Job: the middle bone of a prosthetic ring finger, hinged at both ends and worked by two cords. Quantity: 40 a year, one per hand.

Datum: the rear pin's axis, x toward the fingertip. Both pins are 3 mm and parallel, the front one at x 21.

Rear: the pin is fixed in the neighbour's fork, which has a 7.2 mm slot with its floor at x −7.4 and cheeks of 7.1 mm radius; this joint bends 0 to 90°. Front: the next bone has a tongue 6.6 mm wide and 7 mm in radius, free on its pin, and bends 0 to 80°. On the finger's back that tongue is square and reaches 7.35 mm from its pin toward the rear; this part has to give it a face 7.4 mm from the pin, which stops the joint at straight. That pin is 14 mm long, knurled at one end, and has to be held by this part.

The closing cord passes 3.5 mm in front of the rear pin and 2.8 mm in front of the front one, in a glued-in tube of 1.6 mm outside diameter. The opening cord runs 4.6 mm behind both. The cord pulls up to 85 N in normal use, and a handle can press 5.9 N on the middle. The finger is 16 mm wide and 14 high.

One end must turn on its pin and the other must hold one, so I make a tongue behind and a fork in front. The tongue is 6.6 mm wide with a drilled 3.2 mm bore. The fork's seats are reamed to 2.97 mm, so the 3 mm pin stays put, and its slot is 7.2 mm, leaving 0.3 mm on each side of the next tongue.

With 21 mm between the pins, only 6.2 mm of full section is left between the two joints. Both cords cross it in 2 mm holes. The closing hole slants from 3.5 to 2.8 mm, and its lips are rounded to a 3 mm radius because the cord bends over them as the joints close.

The tongue's square back stops the rear joint at straight. The floor of the fork's slot, at x 13.6, stops the next bone's tongue in the same way. The skin is 16 mm wide in the middle and 15.2 mm at the ends, which leaves cheeks of 4 mm there. I print it in ABS on its back, with the layers along the finger.

CAD program (build123d, mm):

```python
"""Ring middle."""

import math
from typing import NamedTuple
from build123d import *

GAP = 0.3  # between printed faces that move
NOSE = 0.8


class Digit(NamedTuple):
    knuckle: tuple  # middle of the first pin
    fan: float  # from X toward the thumb
    twist: float  # about its own length; it keeps the outer fingers apart as the palm cups
    lengths: tuple  # pin to pin, the last to the tip
    width: float
    height: float
    tongue: float  # width of its tongues
    backs: tuple  # the opening cord runs this far behind each pin
    arms: tuple  # the closing cord's holes in front of them; the joint with the largest arm over back closes first
    pin: int  # length of its pins
    cap: float  # length of the tip cap
    curl: float = 0  # the end joint as drawn
    cant: float = 0  # the tip leans sideways


DIGITS = {
    "Thumb": Digit((50.5, 58), 62, 32, (34, 33), 20, 18, 8, (4.6, 6.4), (6, 3.8), 18, 20, curl=18, cant=-12),
    "Index": Digit((91, 39), 8, 0, (39, 25, 24), 16, 14, 6.6, (4.6,) * 3, (4.2, 3.5, 2.8), 14, 12),
    "Middle": Digit((96, 13), 4.5, 0, (44, 26, 27), 17, 15, 7, (5.1,) * 3, (4.7, 3.9, 3), 14, 15),
    "Ring": Digit((96, -13), 9.5, 17, (36, 21, 22), 16, 14, 6.6, (4, 4.6, 4.6), (4.2, 3.5, 2.8), 14, 12),
    "Little": Digit((91, -31), -7, 36, (32, 20, 24), 14, 13.6, 6, (3.8, 4.4, 4.4), (4, 3.4, 2.8), 12, 13, cant=18),
}
STOP_PLAY = 0.05  # between the faces that stop a joint at straight
FULLNESS = 0.4  # corner radius of a digit's section over its height
WAIST = 0.8  # a segment is this much narrower at its ends
EDGE_BREAK = 0.9  # a slot opens at 45 degrees from this far under the skin
PIN_D, PIN_TIGHT, PIN_FREE = 3, 2.97, 3.2  # knurled pin, its reamed seat in the fork, its bore in the tongue
CORD_HOLE = 2
CORD_SLIT = 1.7
BELL_R = 3  # a liner's end lies on this radius as its joint bends
TENON = (6.5, 6.6, 5.4)  # carries the tip cap: long, wide, high
ABOVE = (Align.CENTER, Align.CENTER, Align.MIN)
ALONG_Y = Rot(-90, 0, 0)


def outline(points):
    """A sketch inside these corners, whichever way round they run."""
    area = sum(a[0] * b[1] - a[1] * b[0] for a, b in zip(points, [*points[1:], points[0]]))
    with BuildSketch() as sketch:
        Polygon(*(points if area > 0 else points[::-1]), align=None)
    return sketch.sketch


def through_bore(diameter, length, lead):
    """A hole from z = 0 up to length, chamfered at both mouths."""
    r = diameter / 2
    side = [(0, 0), (r + lead, 0), (r, lead), (r, length - lead), (r + lead, length), (0, length)]
    return Solid.revolve(Face(Wire.make_polygon([(x, 0, z) for x, z in side])), 360, Axis.Z)


def bell():
    """Rounds the upper lip of a cord hole that runs along +x from the origin, through 45 degrees."""
    r, reach = CORD_HOLE / 2, BELL_R * math.sin(math.radians(45))
    with BuildPart() as part:
        with BuildSketch(Plane.XZ):
            Rectangle(reach, r + BELL_R - reach, align=(Align.MIN, Align.MIN))
            with Locations((reach, r + BELL_R)):
                Circle(BELL_R, mode=Mode.SUBTRACT)
        extrude(amount=r - 0.1, both=True)
    return part.part


def shoulder(digit):
    """From a pin to the faces that stand on each side of its joint."""
    return digit.height / 2 + 0.1 + GAP


def finger_body(digit, start, end):
    """The skin of a segment, a little fuller in its middle."""
    with BuildPart() as body:
        for x, less in ((start, WAIST), ((start + end) / 2, 0), (end, WAIST)):
            with BuildSketch(Plane.YZ.offset(x)):
                RectangleRounded(digit.width - less, digit.height, FULLNESS * digit.height)
        loft()
    return body.part


def tongue(digit, side, joint=0):
    """A tongue round a pin at the origin, rooted on that side. Its square back stops the joint at straight; the cords run in its slit."""
    r, root, core, arm = digit.height / 2, shoulder(digit), digit.backs[joint] - 0.5, digit.arms[joint]
    with BuildPart() as part:
        with BuildSketch(Plane.XZ):
            Circle(r)
            with Locations((side * root / 2, 0)):
                Rectangle(root, 2 * r)
            with Locations((-side * (root - STOP_PLAY) / 2, -r / 2 - 1)):
                Rectangle(root - STOP_PLAY, r - 2)
        extrude(amount=digit.tongue / 2, both=True)
        fillet(part.edges().filter_by(Plane.XZ).filter_by(lambda edge: side * edge.center().X < 0), NOSE)
        with BuildSketch(Plane.XZ):
            Rectangle(2 * root, 2 * r + 2)
            Circle(core, mode=Mode.SUBTRACT)
            with Locations((side * root / 2, -core)):
                Rectangle(root, core + arm - CORD_HOLE / 2, align=(Align.CENTER, Align.MIN), mode=Mode.SUBTRACT)
            with Locations((0, arm - 0.15)):
                Rectangle(2 * root, r - arm, align=(Align.CENTER, Align.MIN))
        extrude(amount=CORD_SLIT / 2, both=True, mode=Mode.SUBTRACT)
        with Locations(Pos(0, -digit.tongue / 2, 0) * ALONG_Y):
            add(through_bore(PIN_FREE, digit.tongue, 0.3), mode=Mode.SUBTRACT)
    return part.part


def slot_mouths(digit, width):
    """What breaks the edges of a slot of this width through a joint at the origin."""
    half, start, rise = width / 2, digit.height / 2 - EDGE_BREAK, 2 * EDGE_BREAK
    mouths = [outline([(-half, up * start), (half, up * start), (half + rise, up * (start + rise)), (-half - rise, up * (start + rise))]) for up in (1, -1)]
    return [extrude(Plane.YZ * mouth, amount=shoulder(digit), both=True, mode=Mode.PRIVATE) for mouth in mouths]


def fork_cut(digit, side):
    """What makes a fork of a segment's end on that side of a pin at the origin: round cheeks, slot and pin seats."""
    root = shoulder(digit)
    with BuildPart() as cut:
        with BuildSketch(Plane.XZ):
            with Locations((side * root, 0)):
                Rectangle(2 * root, 3 * root)
            Circle(root - GAP, mode=Mode.SUBTRACT)
        extrude(amount=digit.width, both=True)
        Box(2 * root, digit.tongue + 2 * GAP, 3 * root)
        add(slot_mouths(digit, digit.tongue + 2 * GAP))
        Cylinder(PIN_TIGHT / 2, 2 * digit.width, rotation=(90, 0, 0))
        for face in (-1, 1):
            with Locations(Pos(0, face * (digit.pin / 2 + 0.3), 0) * Rot(-90 * face, 0, 0)):
                Cone(PIN_D / 2 - 0.3, PIN_D / 2 + 3.7, 2.2, align=ABOVE)  # lead-in
    return cut.part


def closing_hole(digit, joint):
    """Its two mouths in the segment that begins at that joint."""
    root, length = shoulder(digit), digit.lengths[joint]
    if joint + 1 == len(digit.arms):
        return Vector(root, 0, digit.arms[joint]), Vector(length - digit.cap, 0, (TENON[2] + CORD_HOLE) / 2 + 0.2)
    return Vector(root, 0, digit.arms[joint]), Vector(length - root, 0, digit.arms[joint + 1])


def opening_hole(digit, joint):
    """Its two mouths in that segment."""
    rear, front = closing_hole(digit, joint)
    return Vector(rear.X, 0, -digit.backs[joint]), Vector(front.X, 0, -digit.backs[min(joint + 1, len(digit.backs) - 1)])


def cord_holes(digit, joint):
    """Through the segment that begins at that joint."""
    holes = []
    for rear, front in (closing_hole(digit, joint), opening_hole(digit, joint)):
        along = (front - rear).normalized()
        holes.append(Solid.make_cylinder(CORD_HOLE / 2, (front - rear).length + 2, Plane(rear - along * 0.6 * (along.Z != 0), z_dir=along)))
    rear, front = closing_hole(digit, joint)
    return [*holes, Pos(rear) * bell()] + [Pos(front) * Rot(0, 0, 180) * bell()] * (joint + 1 < len(digit.arms))


name = "Ring"

digit = DIGITS[name]
length, root = digit.lengths[1], shoulder(digit)
with BuildPart() as part:
    add(finger_body(digit, root, length + root))
    with Locations((length, 0, 0)):
        add(fork_cut(digit, 1), mode=Mode.SUBTRACT)
    add(cord_holes(digit, 1), mode=Mode.SUBTRACT)
    add(tongue(digit, 1, 1))

result = part.part
```
